- Holds the steering drive at one corner of a small rover, and joins it to the suspension.
- Datum: the upright steering axis, at the drive's output face, which looks down.
- Drive: a cylinder of 50 mm, whose back is 83 mm above the datum. Four M2.5 screws enter its back on a 45.5 mm circle. Plugs and cables leave there, inside a 36 mm circle.
- Suspension: two fore-and-aft steel pins of 8 mm, 46 mm inboard of the axis, 23 and 68 mm up. Each turns in a fork with a 32 mm gap, less 0.9 mm a side for bush flanges. The fork's ends have a 13 mm radius round the pins.
- Two cables of 3.2 mm come in from inboard, 93 mm up.
- A cover closes the top, 100 mm up.
- Load: 260 N upward at the wheel, under the axis.
- Dusty ground; eight a year.

The drive is a cylinder, so the upright is a square block bored round it: 55 mm wide, with 2 mm of wall at the thinnest. The corners hold more metal, and there the cover's four M3 threads fit, centred on the 6 mm corner radii.

The 50.1 mm bore comes from below and ends at a 3 mm web. The drive's back seats on it, and four M2.5 screws clamp it from above. A 36 mm hole in the web lets plugs and cables through. Above lies an open space for them, with a 9 mm cable hole in the inboard wall.

The lug is 30 mm wide, which leaves 0.1 mm a side in the fork. Its holes are 7.97 mm, so the pins press in and only the fork's bushes turn. The wheel's 260 N, 46 mm out, put 260 × 46 / 45 = 266 N sideways on each pin, which is little for 6061. The block's flat face stays about 5 mm clear of the fork's ends.

Bores from both ends and cross holes suit milling from bar, in four set-ups.

The model, in CadQuery:

```python
"""Upright. The steering housing; the origin is on the floor under its axis."""

import cadquery as cq

LEAD_IN = 0.8
TRACK_Y = 270
PIVOT_Y = 95
PIVOT_Z = (307, 262)
WISHBONE = (129, -18)
UPRIGHT = 55
UPRIGHT_Z = (224, 321)
UPRIGHT_LUG = 15
CAP_SCREWS = 21.5
STEER_Z = 221
DRIVE_D = 50
DRIVE_BACK = 46
DRIVE_FACE = -37
BACK_BOLTS = 22.75
PITCH = {3: 0.5}
CLEAR = {2.5: 2.9}


def tap(size, deep):
    """Blind tapped hole, down from the origin: the thread, then the core hole and the drill's point."""
    core, floor = (size - PITCH[size]) / 2, deep + 2 * PITCH[size]
    return (
        cq.Workplane("XZ")
        .polyline([(0, 0), (size / 2, 0), (size / 2, -deep), (core, -deep), (core, -floor), (0, -floor - 0.6 * core)])
        .close()
        .revolve(360, (0, 0), (0, 1))
        .val()
    )


LUG_Y = PIVOT_Y + WISHBONE[0] - TRACK_Y
PIN_Z = [z + WISHBONE[1] for z in PIVOT_Z]
STEER_BACK = STEER_Z - DRIVE_FACE + DRIVE_BACK
CABLE_Z = UPRIGHT_Z[1] - 7

low, high, half = *UPRIGHT_Z, UPRIGHT / 2
lug_end = LUG_Y - 11

body = (
    cq.Workplane("XY", origin=(0, 0, low))
    .rect(UPRIGHT, UPRIGHT)
    .extrude(high - low)
    .edges("|Z")
    .fillet(6)
)

lug = (
    cq.Workplane("XY", origin=(0, 0, PIN_Z[1] - 11))
    .moveTo(half - 6, 1 - half)
    .lineTo(half - 6, -half)
    .lineTo(UPRIGHT_LUG + 6.4, -half)
    .tangentArcPoint((UPRIGHT_LUG, -half - 6.4), relative=False)
    .lineTo(UPRIGHT_LUG, lug_end + 2)
    .tangentArcPoint((UPRIGHT_LUG - 2, lug_end), relative=False)
    .lineTo(2 - UPRIGHT_LUG, lug_end)
    .tangentArcPoint((-UPRIGHT_LUG, lug_end + 2), relative=False)
    .lineTo(-UPRIGHT_LUG, -half - 6.4)
    .tangentArcPoint((-UPRIGHT_LUG - 6.4, -half), relative=False)
    .lineTo(6 - half, -half)
    .lineTo(6 - half, 1 - half)
    .close()
    .extrude(PIN_Z[0] - PIN_Z[1] + 22)
)

drive_bore = cq.Workplane("XY", origin=(0, 0, low)).circle((DRIVE_D + 0.1) / 2).extrude(STEER_BACK - low)

back_holes = (
    cq.Workplane("XY", origin=(0, 0, STEER_BACK))
    .polarArray(BACK_BOLTS, 45, 360, 4)
    .circle(CLEAR[2.5] / 2)
    .extrude(3)
)

cap_thread = tap(3, 7)
cap_holes = (
    cq.Workplane("XY", origin=(0, 0, high))
    .rarray(2 * CAP_SCREWS, 2 * CAP_SCREWS, 2, 2)
    .eachpoint(lambda loc: cap_thread.moved(loc), useLocalCoordinates=True)
)

cable_hole = cq.Workplane("XZ", origin=(0, -half, CABLE_Z)).circle(9 / 2).extrude(-6)

upright = (
    body.union(lug)
    .copyWorkplane(cq.Workplane("XY", origin=(0, 0, high)))
    .cboreHole(36, DRIVE_D + 1, high - STEER_BACK - 3)
    .cut(drive_bore)
    .cut(back_holes)
    .cut(cap_holes)
    .copyWorkplane(cq.Workplane("YZ", origin=(UPRIGHT_LUG, LUG_Y, 0)))
    .pushPoints([(0, z) for z in PIN_Z])
    .cskHole(7.97, 7.97 + 2 * LEAD_IN, 90)
    .cut(cable_hole)
)

result = upright
```
